When the hood of a tracked mulcher swings shut, its sides can arrive up to 7 mm out of line with the body, and one tab on each side has to lead them home. The hood turns on a rear hinge 731 mm behind the tab; shut, the outer face of its 2 mm side sheet is flush with the outer face of the body's upright 5 mm steel wall, and its lower rim stands at the seam, 2 mm above the wall's top edge. That edge is bent inward with an outside radius of 15 mm, so the wall's outer face is flat only from 17 mm below the seam down. Once shut, the rim may have no more than 3.5 mm of sideways room at each tab. It works outdoors in mud and chips, and is knocked by a 42 kg hood; 200 are needed a year.

A ramp on the outside of the wall catches the rim and pushes it inward as it drops. I cut it from 4 mm S355 and give it one bend, so the foot lies flat on the wall for welding and the lip leans out by 20 degrees.

The bend sits 8 mm below the seam. At the seam the lip has therefore moved out by 8 × tan 20° = 2.9 mm, which is the room the shut hood keeps. The 25 mm lip ends 15.5 mm above the seam and 8.5 mm out, so it catches a rim that is 7 mm astray.

The foot reaches 40 mm below the seam, and the tab is 84 mm wide, which gives long welds against knocks. The lowest 23 mm of the foot lie on the flat of the wall; the welds run along the bottom edge and up both sides, and end 17 mm below the seam, where the wall curves away. Its four outer corners are rounded by 5 mm for hands and sleeves.

CAD program (CadQuery, mm):

```python
"""Guide tab."""

import math
import cadquery as cq

PAN_T = 4
TAB_W = 84
TAB_FOOT = -40
TAB_KNEE = -8
TAB_LIP = 25
TAB_FLARE = 20


def radial(r, angle, at=(0, 0)):
    return (at[0] + r * math.cos(math.radians(angle)), at[1] + r * math.sin(math.radians(angle)))


def make_guide_tab():
    """Its flared lip leads the closing hood into line with the wall."""
    knee = (0, TAB_KNEE)
    lip = radial(TAB_LIP, 90 - TAB_FLARE, knee)
    inner_knee = radial(PAN_T / math.cos(math.radians(TAB_FLARE / 2)), -TAB_FLARE / 2, knee)
    inner_lip = radial(PAN_T, -TAB_FLARE, lip)
    return (
        cq.Workplane("YZ")
        .polyline([lip, knee, (0, TAB_FOOT), (PAN_T, TAB_FOOT), inner_knee, inner_lip])
        .close()
        .extrude(TAB_W / 2, both=True)
        .edges(cq.selectors.NearestToPointSelector((0, *knee)))
        .fillet(2 * PAN_T)
        .edges(cq.selectors.NearestToPointSelector((0, *inner_knee)))
        .fillet(PAN_T)
        .edges()
        .filter(lambda edge: math.isclose(edge.Length(), PAN_T, abs_tol=1e-6))
        .fillet(5)
    )


result = make_guide_tab()
```
